A servo motor's resolver is turned to its electrical zero and then has to be fixed there. Three of these clamps do it, so 12,000 are needed a year. Radii are from the motor's axis; z = 0 is the outer face of the resolver's rim.

- Resolver: rim 52 mm across, below z = 0; case 48 mm across, rising above it.
- Motor housing: an M3 thread at radius 30. Its surface is at z = −0.5 out to radius 33, then at z = 0 out to radius 35.
- With the screws loose, the resolver must turn freely. Tightening must not turn the clamp or shift the resolver.
- The clamp may reach from the case out to radius 38, and 4 mm up.
- Dry surroundings.

The clamp works as a small bridge. One end presses on the resolver's rim, the other rests on the housing's ledge at the same height, and the 0.5 mm gap under the screw lets the force go into both.

A flat piece is enough. At 12,000 a year it is pierced and blanked from 2.5 mm S355 strip in one die, tumbled and zinc-plated.

It is 11 mm wide, with a 3.4 mm hole for the M3 screw and a round outer end of 5.5 mm radius, which covers the ledge from radius 33 to 35. The inner edge is hollow, with a 24.3 mm radius about the motor's axis. It follows the case with 0.3 mm of play, so the case stops the clamp from turning with its screw, yet the resolver still turns for setting. That edge leaves 1.7 mm of grip on the rim.

CAD program (build123d, mm):

```python
"""Resolver clamp. The origin is its screw. The hollow edge follows the resolver's case, so the clamp can't turn."""

from build123d import *

CLEARANCE = {3: 3.4, 4: 4.5, 5: 5.5, 6: 6.6, 8: 9}
RESOLVER_D = 48
CLAMP_AT = 30
CLAMP_W = 11
CLAMP_T = 2.5
CLAMP_PLAY = 0.3
CLAMP_M = 3

with BuildPart() as clamp:
    with BuildSketch() as outline:
        Circle(CLAMP_W / 2)
        Rectangle(CLAMP_W, CLAMP_W, align=(Align.MAX, Align.CENTER))
        with Locations((-CLAMP_AT, 0)):
            Circle(RESOLVER_D / 2 + CLAMP_PLAY, mode=Mode.SUBTRACT)
        fillet(outline.vertices().group_by(Axis.X)[0], CLAMP_T / 2)
        Circle(CLEARANCE[CLAMP_M] / 2, mode=Mode.SUBTRACT)
    extrude(amount=CLAMP_T)

result = clamp.part
```
